Spray hoses of 8 mm diameter run along under a drone's arms, which are smooth 30 mm tubes, and need hanging at three places on each of four arms. Nothing may be drilled into the tubes. A locking collar of 46 mm diameter slides along the same tube between two of the hanging places, and the hose must stay clear of it. The hangers can be threaded over the tube's and the hose's open ends during assembly. They live in sun, spray mist and the rotors' shaking, and must not creep along the arm. 2,400 are needed a year.

With open ends to thread over, the hanger can be two closed eyes that hold by their own stretch, with no screw or clip to shake loose. EPDM stands sun and water-based spray. The shape is flat, so it is laser-cut from 6 mm sheet without a mould.

Both eyes are cut 6% under size, 28.2 mm for the tube and 7.5 mm for the hose, so they grip and don't creep. The rubber round them is 3 mm wide, thin enough to stretch on by hand.

The eyes' centres are 30 mm apart. That puts the near side of the hose 26 mm from the arm's axis, 3 mm clear of the collar's 23 mm radius. A 6 mm web joins the eyes, with 2 mm fillets at its ends, where a tear would otherwise start.

The model, in build123d:

```python
"""Hose hanger. Two closed rubber eyes, stretched over the arm and the hose."""

from build123d import *

ARM_D = 30
HOSE_D = 8
HOSE_DROP = 30
CLIP_T = 6
CLIP_WALL = 3
CLIP_GRIP = 0.06

jaw, eye = (d / 2 * (1 - CLIP_GRIP) for d in (ARM_D, HOSE_D))
with BuildPart() as p:
    with BuildSketch() as s:
        Circle(jaw + CLIP_WALL)
        with Locations((0, -HOSE_DROP)):
            Circle(eye + CLIP_WALL)
        Rectangle(2 * CLIP_WALL, HOSE_DROP, align=(Align.CENTER, Align.MAX))
        fillet([v for v in s.vertices() if abs(abs(v.X) - CLIP_WALL) < 1e-3], 2)
        Circle(jaw, mode=Mode.SUBTRACT)
        with Locations((0, -HOSE_DROP)):
            Circle(eye, mode=Mode.SUBTRACT)
    extrude(amount=CLIP_T)

result = p.part
```
